A 12 kg underwater inspection vehicle stands on its two side walls and is lifted by them, at up to 3 g; we need 2,000 walls a year, one shape for both sides. From mid-length at ground level, cross panels meet the inner face with M5 screws 86 and 174 mm fore and aft at 164.9 mm up, and 99 mm fore and aft at 13.9 mm up; a 50 N upright thruster, its axis 50.5 mm inboard and its open outlet 212 mm up, hangs on four M3 screws on a 19 mm circle 192 mm up, and level thrusters 97 mm across, centred 108 mm up, draw their water in through the wall, which their axes meet at 45 degrees, 81.5 mm ahead and 90.5 mm aft. Two lamps pivot on M3 screws, 180 mm ahead and 63 mm up, and 174 mm ahead and 228 mm up; a second screw 19 mm from each pivot lets them aim from 20 degrees above level to 50 below, and from 2 to 42 below.

The wall should weigh nothing in water and take knocks, so I rout it from 9.5 mm HDPE sheet, which is just lighter than water. No tool is needed for a part 440 mm long.

The large window reaches from 26 to 161 mm up at mid-length, more than the level thrusters' 59.5 to 156.5 mm. A second window near the top makes a handle, with 19 mm of sheet above it. Half the vehicle at 3 g is 177 N; over the 156 mm span, with held ends, that bends the bar with 177 × 156 / 8 = 3,450 N mm, or 6 MPa in a 9.5 × 19 mm section. HDPE yields near 25 MPa.

The handle, 209 to 233 mm up, puts fingers right over the upright thruster's outlet, with the propeller some 10 mm inside it, and a plain wall would give no warning. The thrusters must be disarmed before anyone takes hold. So DISARM BEFORE LIFTING is engraved in both faces under the handle, centred 172 mm up, in letters 8 mm high and 0.5 mm deep, and whichever face is outward shows it. The words keep no finger out; only disarming makes the handle safe.

The lamps get a 3.4 mm hole at each pivot and a curved slot of the same width, over 70 and 40 degrees. Outline and windows are rounded by 1.5 mm from both faces, for hands and cables. Both faces are then alike, and one piece serves either side.

The model, in CadQuery:

```python
"""Side panel, lying flat: X runs aft from mid-length, Y up from the ground, Z through the sheet."""

from math import cos, radians, sin
import cadquery as cq

CLEAR = {2: 2.4, 2.5: 2.9, 3: 3.4, 4: 4.5, 5: 5.5}
SIDE_T = 9.5
PANEL_T = 12.7
DECK_Z, BOTTOM_Z = 158.5, 7.5
SIDE_HEIGHT, SIDE_EDGE = 252, 1.5
SIDE_HALF = [(128, 0, 20), (217, 61, 20), (219, 150), (203, 238, 22)]
SIDE_WINDOW_HALF, SIDE_WINDOW_TOP = [(112, 26, 10), (167, 57, 8), (126, 156, 6)], 161
SIDE_GRIP_HALF, SIDE_GRIP_TOP = [(82, 209, 6), (78, 231, 8)], 233
SIDE_CUTOUTS = [[(151, 153, 7), (193, 148, 9), (197, 84, 4), (186, 84, 4)], [(124, 230, 6), (184, 222, 5), (185, 202, 5), (133, 204, 8)]]
SIDE_SPARE_HOLES = [(0, 241), (9.5, 241), (60, 183)]
SIDE_TIE_HOLES = [(50, 240), (98, 235), (198, 153), (128, 10), (50, 10), (0, 10)]
SIDE_SPARE_MOUNT = (116, 187)
DECK_SCREWS, BOTTOM_SCREW = (86, 174), 99
PAD_PITCH = 19
UPRIGHT_Z = 192
LOW_LAMP = (-180, 63)
HIGH_LAMP = (-174, 228)
LAMP_SLOTS = [(LOW_LAMP, 160, 70), (HIGH_LAMP, 182, 40)]  # pivot, start angle, sweep
WARNING, WARNING_Y, LETTER_HEIGHT, LETTER_DEPTH = "DISARM BEFORE LIFTING", 172, 8, 0.5  # the handle lies over the upright thruster's outlet


def polar(radius, angle):
    return radius * cos(radians(angle)), radius * sin(radians(angle))


def circle_of(radius, count, start=0):
    return [polar(radius, start + 360 * k / count) for k in range(count)]


def diamond(centre, turn=0):
    """The four M3 holes of a thruster's pad."""
    return [(centre[0] + x, centre[1] + y) for x, y in circle_of(PAD_PITCH / 2, 4, turn)]


def both_sides(points):
    return sorted({(side * x, y) for x, y in points for side in (-1, 1)})


def mirrored(half, *middle):
    """An outline from its half at +X."""
    return [*half, *middle, *((-p[0], *p[1:]) for p in reversed(half))]


def plate(points):
    """A plate as thick as the sheet, bounded by lines and arcs, with its corners rounded."""
    ring = [*points, points[0]]
    path = cq.Workplane("XY").moveTo(*points[0][:2])
    for a, b in zip(ring, ring[1:]):
        if len(b) == 3:
            path = path.lineTo(*b[:2]) if len(a) == 3 else path.threePointArc(a, b[:2])
    face = cq.Face.makeFromWires(path.close().val())
    for x, y, radius in (p for p in points if len(p) == 3 and p[2]):
        corner = cq.Workplane(obj=face).vertices(cq.selectors.NearestToPointSelector((x, y, 0)))
        face = face.fillet2D(radius, corner.vals())
    return cq.Workplane(obj=cq.Solid.extrudeLinear(face, cq.Vector(0, 0, SIDE_T)))


def arc_slot(pivot, start, sweep, width):
    inner, outer = PAD_PITCH - width / 2, PAD_PITCH + width / 2
    middle, end = start + sweep / 2, start + sweep
    return (
        cq.Workplane("XY", origin=(*pivot, 0))
        .moveTo(*polar(outer, start))
        .threePointArc(polar(outer, middle), polar(outer, end))
        .tangentArcPoint(polar(inner, end), relative=False)
        .threePointArc(polar(inner, middle), polar(inner, start))
        .tangentArcPoint(polar(outer, start), relative=False)
        .close()
        .extrude(SIDE_T)
    )


FRAME_SCREWS = both_sides([*((y, DECK_Z + PANEL_T / 2) for y in DECK_SCREWS), (BOTTOM_SCREW, BOTTOM_Z + PANEL_T / 2)])

panel = plate(mirrored(SIDE_HALF, (0, SIDE_HEIGHT)))
windows = [mirrored(SIDE_WINDOW_HALF, (0, SIDE_WINDOW_TOP)), mirrored(SIDE_GRIP_HALF, (0, SIDE_GRIP_TOP))]
windows += [[(side * x, y, r) for x, y, r in cutout] for cutout in SIDE_CUTOUTS for side in (-1, 1)]
for window in windows:
    panel = panel.cut(plate(window))
panel = panel.faces("|Z").edges().fillet(SIDE_EDGE)

for pivot, start, sweep in LAMP_SLOTS:  # the lamps swing in these slots
    panel = panel.cut(arc_slot(pivot, start, sweep, CLEAR[3]))

small = [*diamond((0, UPRIGHT_Z)), *both_sides(SIDE_SPARE_HOLES + diamond(SIDE_SPARE_MOUNT)), LOW_LAMP, HIGH_LAMP]
for spots, d in ((small, CLEAR[3]), (both_sides(SIDE_TIE_HOLES), CLEAR[4]), (FRAME_SCREWS, CLEAR[5])):
    panel = panel.cut(cq.Workplane("XY").pushPoints(spots).circle(d / 2).extrude(SIDE_T))

letters = cq.Compound.makeText(WARNING, 1.4 * LETTER_HEIGHT, LETTER_DEPTH)  # capitals are about 0.7 of the font's size
letters = letters.translate(cq.Vector(0, WARNING_Y, SIDE_T - LETTER_DEPTH / 2) - letters.BoundingBox().center)
front = cq.Workplane(obj=letters)
back = front.rotate((0, 0, SIDE_T / 2), (0, 1, SIDE_T / 2), 180)
panel = panel.cut(front).cut(back)  # either face may be the outer one

result = panel
```
